Our shaker stands unanchored on level vinyl flooring and must not walk. It has four flat steel feet, each 100 mm in diameter, and needs something between steel and floor that grips.

The worst case for grip is the empty machine at 500 rpm. It weighs 2,160 N and is pushed sideways by 600 N, in a direction that turns once per revolution, for weeks on end. That is 150 N per foot. Fully loaded at 500 rpm, one foot presses down with up to 1,100 N.

The feet must not let the machine sway noticeably. Floors are mopped, and water or 70% ethanol may be spilt. The part stays on the foot when the machine is raised or rolled on its castors. Quantity: 1,200 a year.

To stay put, the empty machine needs a friction coefficient of 600 / 2,160 = 0.28. Bare steel on damp vinyl can't be relied on for that, so each foot gets a rubber disc, glued on. EPDM withstands water and ethanol.

The disc is 96 mm across, 2 mm short of the foot's edge all round, so one glued slightly off centre still doesn't overhang and peel. Its 7,240 mm² spreads the 1,100 N to 0.15 N/mm², which is gentle on vinyl.

It is only 2 mm thick because thicker rubber sways more. With a shear modulus of about 1 N/mm², 150 N moves the foot 150 / 7,240 × 2 = 0.04 mm.

A plain disc can be die-cut from sheet with a simple knife tool, which suits 1,200 a year. Grip on a wet floor and staining of the vinyl are to be tested.

CAD program (build123d, mm):

```python
"""Sole."""

from build123d import *

CUT = Mode.SUBTRACT
ON_FLOOR = (Align.CENTER, Align.CENTER, Align.MIN)
UP = (0, 0, 1)
FOOT_D = 100
SOLE_T = 2


def at(point, axis=UP, x_dir=None):
    """A place whose z points along axis."""
    return Plane(origin=point, x_dir=x_dir, z_dir=axis).location


def boss(d, start, length, axis=UP, mode=Mode.ADD):
    with Locations(at(start, axis)):
        Cylinder(d / 2, length, align=ON_FLOOR, mode=mode)


outer = FOOT_D - 4
inner = 0
height = SOLE_T

with BuildPart() as p:
    boss(outer, (0, 0, 0), height)
    if inner:
        boss(inner, (0, 0, 0), height, mode=CUT)

result = p.part
```
